This is the rear post of a ladder frame that swings 90° about the corner of a folding rack. Measured from the floor, six rails, 25 mm thick and 50 mm high, join its front edge with glued tenons (7.8 x 29.5 mm, 25 mm long) centred at 105, 481, 797, 1,053, 1,269 and 1,449 mm; its rear edge closes against a fixed post and carries three 65 mm butt hinges at 55, 710 and 1,365 mm. Each hinge is 5 mm thick when shut, half of it on this side, with 3 x 20 mm screws 6 mm from a pin that lies 0.2 mm behind the frame's inner face, and the rails may start up to 36 mm from the fixed post. The post stands on a 5 mm pad, ends at 1,480 mm, may carry all 325 N of the rack's load, and holds a wall strap, by a 4.2 x 19 mm screw at 1,410 mm, that pulls with up to about 260 N; 600 a year, for heated rooms.

Compression is no issue: 325 N on the 592 mm² beside a mortise is 0.55 MPa. The joints set the section.

I use acacia, sawn from planed stock, routed, drilled and lacquered. The mortises are 8 x 30 mm with round ends, as the cutter leaves them, and 26 mm deep, so a 25 mm tenon has 1 mm for glue. A width of 32 mm leaves 6 mm of wood behind them, and the 25 mm thickness leaves 8.5 mm on each side.

The hinge recesses are 2.5 mm deep and run right across the rear edge. The wood around them meets the fixed post and stops the frame square. The hinge pilots, 19.5 mm deep, reach past the mortises' floors, but the nearest one is 10 mm below a mortise.

The strap's pilot is 3 mm wide and 19 mm deep, in the wall side, which leaves 6 mm in front of it.

CAD program (CadQuery, mm):

```python
"""Right upright.

z counts from the floor, and x from the rack's inner corner, 18 mm behind this post's rear edge; +y is the wall side.
"""

import cadquery as cq

HEIGHT = 1480
THICK = 25
UPRIGHT_WIDTH = 50  # beyond the inner corner
POST_REACH = 18  # of the fixed post beyond the inner corner: the room in which the folded shelves lie
RAIL_HEIGHT = 50
EASE = 1  # long edges of the planed stock
MORTISE_WIDTH, MORTISE_LENGTH, MORTISE_DEPTH = 8, 30, 26
TOP_SET_DOWN = 6  # keeps the top mortises away from the ends of legs and uprights
SHELF_THICK = 16
SHELF_RADIUS = {1: 355, 2: 290, 3: 235, 4: 190, 5: 155}
LOWEST_TOP = 130
GAPS = (360, 300, 240, 200)  # clear, from the bottom up
HINGE_LENGTH = 65
HINGE_HOLES, HINGE_HOLE_EDGE = (-24, 0, 24), 5
NARROW_LEAF = 11
KNUCKLE = 5
HINGE_PILOT = 2.1
HINGE_PILOT_DEPTH = 19.5
CORNER_HINGES, CORNER_HINGE_FIRST, CORNER_HINGE_PITCH = 3, 55, 655
CORNER_PIN_INSET = 0.2  # behind the right frame's inner face
RECESS_LENGTH = HINGE_LENGTH + 0.5
STRAP_Z = 1410
STRAP_PILOT, STRAP_PILOT_DEPTH = 3, 19
PAD_HEIGHT = 5
TIERS = list(SHELF_RADIUS)
TOP_RAIL = len(TIERS) + 1
SHELF_TOP = {n: LOWEST_TOP + sum(gap + SHELF_THICK for gap in GAPS[:n - 1]) for n in TIERS}
RAIL_MIDDLE = {n: top - RAIL_HEIGHT / 2 for n, top in {**SHELF_TOP, TOP_RAIL: HEIGHT}.items()}
SET_DOWN = {n: TOP_SET_DOWN if n == TOP_RAIL else 0 for n in RAIL_MIDDLE}
MORTISE_Z = [z - SET_DOWN[n] for n, z in RAIL_MIDDLE.items()]
UPRIGHT_MIDDLE = (POST_REACH + UPRIGHT_WIDTH) / 2
CORNER_HINGE_Z = [CORNER_HINGE_FIRST + k * CORNER_HINGE_PITCH for k in range(CORNER_HINGES)]


def moving_holes():
    """The pilots for the screws of the three hinges' leaves on this post."""
    y = CORNER_PIN_INSET - THICK / 2 + NARROW_LEAF - HINGE_HOLE_EDGE
    return (
        cq.Workplane("YZ", origin=(POST_REACH + KNUCKLE / 2, 0, 0))
        .pushPoints([(y, z + hole) for z in CORNER_HINGE_Z for hole in HINGE_HOLES])
        .circle(HINGE_PILOT / 2)
        .extrude(HINGE_PILOT_DEPTH)
    )


def hinge_recesses():
    """The corner hinges are let in by half on each side, so that wood meets wood when the frames stand square."""
    return (
        cq.Workplane("XY")
        .pushPoints([(POST_REACH, 0, z) for z in CORNER_HINGE_Z])
        .box(KNUCKLE, 2 * THICK, RECESS_LENGTH)
    )


def planed_post(rear, front):
    """Upright stock between two places along a frame."""
    return (
        cq.Workplane("XY", origin=((rear + front) / 2, 0, PAD_HEIGHT))
        .rect(front - rear, THICK)
        .extrude(HEIGHT - PAD_HEIGHT)
        .edges("|Z")
        .fillet(EASE)
    )


def mortised_upright(rear):
    """With six mortises in its front edge, and the pilot for its strap."""
    mortises = (
        cq.Workplane("YZ", origin=(UPRIGHT_WIDTH - MORTISE_DEPTH, 0, 0))
        .pushPoints([(0, z) for z in MORTISE_Z])
        .slot2D(MORTISE_LENGTH, MORTISE_WIDTH, 90)
        .extrude(MORTISE_DEPTH)
    )
    strap_pilot = (
        cq.Workplane("XZ", origin=(UPRIGHT_MIDDLE, THICK / 2, STRAP_Z))
        .circle(STRAP_PILOT / 2)
        .extrude(STRAP_PILOT_DEPTH)
    )
    return planed_post(rear, UPRIGHT_WIDTH).cut(mortises).cut(strap_pilot)


result = mortised_upright(POST_REACH).cut(hinge_recesses()).cut(moving_holes())
```
